This end housing closes the cable end of a conveyor drum motor, carries the turning drum on its bearing and passes the gears' torque, 60 N m or about 140 N m with a jammed belt, into the drum's shell. In depths from its outer face, it holds a labyrinth ring (47 mm across) at 0 to 6 mm, a lip seal (42 mm) at 7 to 14, a 6205 bearing of clearance C4 (52 mm) at 16 to 31 that locates the drum, and a ring gear (100 mm) at 40 to 58 with three 4 mm radial pins, 8 mm long, at 49 mm and 120 degrees apart; the shell's 108 mm bore surrounds it from 5 mm to a shoulder at 58, a pinion reaches in as far as 40 mm and sweeps close round the shaft, and a data plate needs a flat band from 27 to 39 mm radius on the face. The bearing takes up to 3,700 N from belt and gears in a fixed direction while the housing turns at 40 rpm, at up to 95 °C, with salt water outside and oil inside; 3,000 a year.

Salt water on one side and a thick bearing hub on the other point to A356, which is free of copper and casts soundly. It is gravity die-cast with 1.5 to 2 degrees of draft inside, and all seats are then turned.

The load stands still while the housing turns, so a loose outer ring would creep. The seat is bored to 51.94 mm, 0.06 tight. From 20 to 95 °C it outgrows the ring by 52 × 11e-6 × 75 = 0.043 mm, so at nominal size the ring stays held. With the seat 0.0095 mm over and the ring 0.013 mm under size, it would be about 0.005 mm loose when hot, so anaerobic adhesive secures it as well. The tight seat takes about 0.02 mm of the bearing's play, hence the C4 clearance. A shoulder and a circlip groove fix it along the axis. The hub ends at 38.5 mm, 1.5 mm short of the pinion.

The wall round the ring gear is 4 mm thick, and the pins pass through it. In a jam each takes 140/0.05/3 = 930 N, which presses the wall with 930/(4 × 3.7) = 63 MPa. The rim is 0.07 mm tight in the shell, which also covers the pins so that they cannot work out.

The model, in build123d:

```python
"""Drive housing."""

from math import radians, tan
from build123d import *

RIM_D = 108
BOSS_D, BOSS_H, LAND_D, LAND_H = 83, 5, 100, 0.4  # raised face of the end housings, and the land round it
MAZE_D = 47
MAZE_L = 6
SEAL_D = 42
SEAL_W = 7
SEAL_AT = 7
SEAL_STOP = 37
MAIN_AT, HUB_D, HUB_L, WALL, CUP_D = 16, 62, 38.5, 5, 95
DRIVE_RIM = 58
MAIN = (25, 52, 15)
MAIN_CLIP = (55, 2, 4.7, 6.7, 2.15)
RIM_FIT = 0.07
MAIN_FIT = 0.06
MAIN_SEAT = MAIN[1] - MAIN_FIT
RING = (54, 1.5, 0, 0.5, 18)
RING_D = 100
PIN_D = 4
PIN_L = 8
PINS = 3
DRAFT = 2


def spread(length, draft=DRAFT):
    """What a drafted round gains in diameter over a length."""
    return 2 * abs(length) * tan(radians(draft))


def revolved(outline):
    """A round body from its half section: corners are (diameter, z), or (diameter, z, chamfer or fillet, size)."""
    with BuildPart() as body:
        with BuildSketch(Plane.XZ) as section:
            with BuildLine():
                Polyline([(d / 2, z) for d, z, *_ in outline], close=True)
            make_face()
            for d, z, *corner in outline:
                if corner:
                    corner[0](section.vertices().sort_by_distance((d / 2, z))[0], corner[1])
        revolve(axis=Axis.Z)
    return body.part


def tube(bore, d, z0, z1, edge=0):
    corner = (chamfer, edge) if edge else ()
    return revolved([(bore, z0, *corner), (d, z0, *corner), (d, z1, *corner), (bore, z1, *corner)])


def groove(clip, seat_d, z, way=1):
    return tube(*sorted((clip[0], seat_d)), z, z + way * clip[4])


HOUSING_FACE = [(BOSS_D, 0, chamfer, 0.5), (BOSS_D, BOSS_H - LAND_H, fillet, 0.5), (LAND_D, BOSS_H - LAND_H), (LAND_D + 2 * LAND_H, BOSS_H)]
HOUSING_BORE = [(MAIN_SEAT, HUB_L, chamfer, 0.8), (MAIN_SEAT, MAIN_AT), (SEAL_STOP, MAIN_AT)]
SEAL_BORE = [(SEAL_STOP, SEAL_AT + SEAL_W), (SEAL_D, SEAL_AT + SEAL_W), (SEAL_D, SEAL_AT), (SEAL_D + 0.7, MAZE_L), (MAZE_D, MAZE_L), (MAZE_D, 0, chamfer, 0.4)]
HOUSING_CUP = [(CUP_D, BOSS_H + WALL, fillet, 2), (BOSS_D - 2 * WALL + 1, BOSS_H + WALL, fillet, 1.5), (BOSS_D - 2 * WALL, WALL, fillet, 1.5),
               (HUB_D + spread(HUB_L - WALL), WALL, fillet, 1.5)]
RING_FLOOR = DRIVE_RIM - RING[4]
PIN_PLACES = [Rot(0, 0, 360 * n / PINS + 180 / RING[0]) * Pos(RIM_D / 2, 0, RING[4] / 2) * Rot(0, -90, 0) for n in range(PINS)]  # each over a tooth
PIN_HOLE = [(0, -1), (PIN_D, -1), (PIN_D, PIN_L + 0.5), (0, PIN_L + 0.5 + PIN_D / 2 * tan(radians(31)))]


def cup_d(depth):
    return CUP_D + spread(depth - BOSS_H - WALL, 1.5)


def housing_rim(rim):
    return [(RIM_D + RIM_FIT, BOSS_H, chamfer, 0.2), (RIM_D + RIM_FIT, rim - 1.5), (RIM_D - 0.7, rim)]


def end_housing(rim):
    with BuildPart() as housing:
        add(revolved(HOUSING_FACE + housing_rim(rim) + [(cup_d(rim), rim)] + HOUSING_CUP + [(HUB_D, HUB_L)] + HOUSING_BORE + SEAL_BORE))
        add(groove(MAIN_CLIP, MAIN_SEAT, MAIN_AT + MAIN[2]), mode=Mode.SUBTRACT)
    return housing.part


with BuildPart() as housing:
    add(end_housing(DRIVE_RIM))
    add(revolved([(CUP_D, DRIVE_RIM + 1), (RING_D + 3, DRIVE_RIM + 1), (RING_D, DRIVE_RIM - 0.5), (RING_D, RING_FLOOR), (CUP_D, RING_FLOOR)]), mode=Mode.SUBTRACT)
    with Locations([Pos(0, 0, RING_FLOOR) * place for place in PIN_PLACES]):
        add(revolved(PIN_HOLE), mode=Mode.SUBTRACT)

result = housing.part
```
